Under a screwed lid in a spraying drone's deck lies a plastic box with live circuits. This part seals the lid against the box and against the deck, and comes off with the lid.

- Hatch in the 2 mm deck: 130 x 89 mm, corners rounded to 5.
- Box rim: 126 x 85 mm outside, 2 mm wide, centred in the hatch, 3.5 mm below the lid's underside. Heights may vary by some tenths.
- The lid is 2 mm aluminium, held by six M4 screws, and must not bow.
- Parts are lifted out through the box's mouth, so keep that as open as possible.
- One of the two lids lies below a petrol tank. Rain and washing water stand on the deck.
- 800 a year.

A 2 mm lid can't press hard, so the seal has to be soft: closed-cell NBR sponge, which bears petrol and soaks up no water. It is 5 mm thick when free and 3.5 when shut. That 30% squeeze takes up a few tenths of error in height.

The outline is the hatch's own, 130 x 89 mm, so the ring fills the opening to its edge. That alone doesn't seal the lid against the deck: ring and hatch are the same size, so nothing presses the sponge against the hatch's edge, and a ring cut 0.5 mm too small leaves a slit of 0.25 mm on each side. Water that creeps under the lid could pass there and run down outside the box. The lid's underside therefore gets a 2 mm bead of non-setting, petrol-proof jointing compound all round, just outside the ring, before it is screwed down. The screws spread the bead to a film between lid and deck, which keeps water from the slit. A larger ring wouldn't do instead: stuck to the lid, its edge would be pinched on the deck and hold the lid up. As the compound never sets, the lid still lifts off with its ring; the old bead is then wiped off and a fresh one laid. It is laid on in assembly, so the model shows only the ring.

The ring is 6 mm wide. The box's 2 mm rim then meets it in the middle, with 2 mm to spare on either side if lid or box sits off centre. The opening inside is 118 x 77 mm.

The ring is flat and of one thickness, so a steel-rule die cuts it from sheet in one stroke. The sheet has adhesive on one side, which keeps the ring on the lid when that is lifted.

The model, in CadQuery:

```python
"""Lid gasket. It fills the hatch to its edge, but only the box's rim squeezes it: a bead of jointing compound round it seals the lid to the deck."""

import cadquery as cq

BOX = (126, 85)
BOX_R = 3
BOX_WALL = 2
SEAL_W = 6
SEAL_FREE = 5


def box_plan(inset=0):
    x, y = (size - 2 * inset for size in BOX)
    return cq.Sketch().rect(x, y).vertices().fillet(max(BOX_R - inset, 1.7)).reset()


def hatch():
    return box_plan((BOX_WALL - SEAL_W) / 2)


opening = cq.Workplane("XY").placeSketch(box_plan((BOX_WALL + SEAL_W) / 2)).extrude(SEAL_FREE)

result = cq.Workplane("XY").placeSketch(hatch()).extrude(SEAL_FREE).cut(opening)
```
